Four of these parts stand out horizontally from the back of a cast-iron magazine body and carry a sheet-metal hood, which weighs about 3.2 kg with its rear wall. Measured from the machined boss on the body, 23 mm across and with an M8 thread 16 mm deep, the wall's near face lies at 300.5 mm; the wall is 1.5 mm thick and has a 6.6 mm hole on the same axis for an M6 × 12 screw. The hood comes off for service while the part stays in place, neighbouring parts leave a space of 30 mm diameter round the axis, some coolant mist gets in, and 2,400 are made a year.

What is needed is a long spacer that can be tightened into the body and takes a screw at its far end. Hexagon bar, 14.3 mm across flats, gives a spanner its grip without any milling. It is sawn, and only its ends are machined, so free-cutting steel suits it. Zinc plating protects it from the mist.

One end is turned to an M8 stud 14 mm long, for the 16 mm thread. A 6.2 mm relief behind the thread lets the hexagon's shoulder seat on the boss, and the shoulder keeps the rod square. The other end has an M6 thread 13 mm deep; the screw enters it by 10.5 mm.

The rod is stiff enough: a quarter of the weight, 32 N / 4 = 8 N, at the end of 300 mm bends this section by only about 0.14 mm. The length of 300.5 mm between shoulder and end face sets the wall's place.

CAD program (build123d, mm):

```python
"""Hood rod."""

import math
from build123d import *

SHEET = 1.52
COARSE = {3: 0.5, 4: 0.7, 5: 0.8, 6: 1, 8: 1.25, 10: 1.5, 12: 1.75, 16: 2}  # pitches of ISO 261
DRILL_POINT = math.tan(math.radians(31)) / 2  # its height, in diameters
BODY_BACK = 172
HOOD_Y1 = 474
ROD_FLATS, ROD_RELIEF = 14.287, (6.2, -2.5)


def polar(r, angle, about=(0, 0)):
    return about[0] + r * math.cos(math.radians(angle)), about[1] + r * math.sin(math.radians(angle))


CUT = Mode.SUBTRACT
FACING = Plane.XZ  # sketches in x and z, as seen from the front


def outline(points, radius=0):
    """A sketch through corners (u, v) or (u, v, radius)."""
    with BuildSketch(mode=Mode.PRIVATE) as sketch:
        with BuildLine():
            Polyline(*[p[:2] for p in points], close=True)
        make_face()
        for p in points:
            if r := p[2] if len(p) > 2 else radius:
                fillet(sketch.vertices().sort_by_distance((*p[:2], 0))[0], r)
    return sketch.sketch


def hexagon(flats):
    return outline([polar(flats / math.sqrt(3), 60 * k) for k in range(6)])


def slab(sketch, start, end, plane=Plane.XY, mode=Mode.ADD):
    """Extrudes a sketch between two values of z, or of y on FACING."""
    way = Vector(*[abs(v) for v in plane.z_dir])
    extrude(Pos(way * start) * (plane * sketch), end - start, dir=way, mode=mode)


def turned(points, mode=Mode.ADD, at=Pos()):
    """Revolves an outline of (diameter, z) about z."""
    revolve(at * (FACING * outline([(p[0] / 2, *p[1:]) for p in points])), Axis.Z.located(at), mode=mode)


def stepped(start, steps, lead=0.5):
    """A shaft from z = start through steps of (diameter, z where it ends), both ends chamfered."""
    points, z = [], start
    for d, end in steps:
        points, z = points + [(d, z), (d, end)], end
    first, last = steps[0][0], steps[-1][0]
    turned([(0, start), (first - 2 * lead, start), (first, start + lead), *points[1:-1], (last, z - lead), (last - 2 * lead, z), (0, z)])


def tap_drill(d, pitch=None):
    return round(d - (pitch or COARSE[d]) + 0.01, 1)


def turned_at(points, places, mode=Mode.ADD):
    with BuildPart(mode=Mode.PRIVATE) as feature:
        turned(points)
    with Locations(*places):
        add(feature.part, mode=mode)


def tap_hole(d, depth, places, top=0, pitch=None):
    """A blind thread, so deep under z = top of each place; the drill goes three pitches further."""
    core, end = tap_drill(d, pitch), top - depth
    floor = end - 3 * (pitch or COARSE[d])
    turned_at([(0, top), (d, top), (d, end), (core, end), (core, floor), (0, floor - DRILL_POINT * core)], places, CUT)


length = HOOD_Y1 - SHEET - BODY_BACK
with BuildPart() as rod:
    slab(hexagon(ROD_FLATS), 0, length)
    stepped(-14, [(8, ROD_RELIEF[1]), (ROD_RELIEF[0], 2)], 0.9)
    tap_hole(6, 13, [Pos(0, 0, length)])

result = rod.part
```
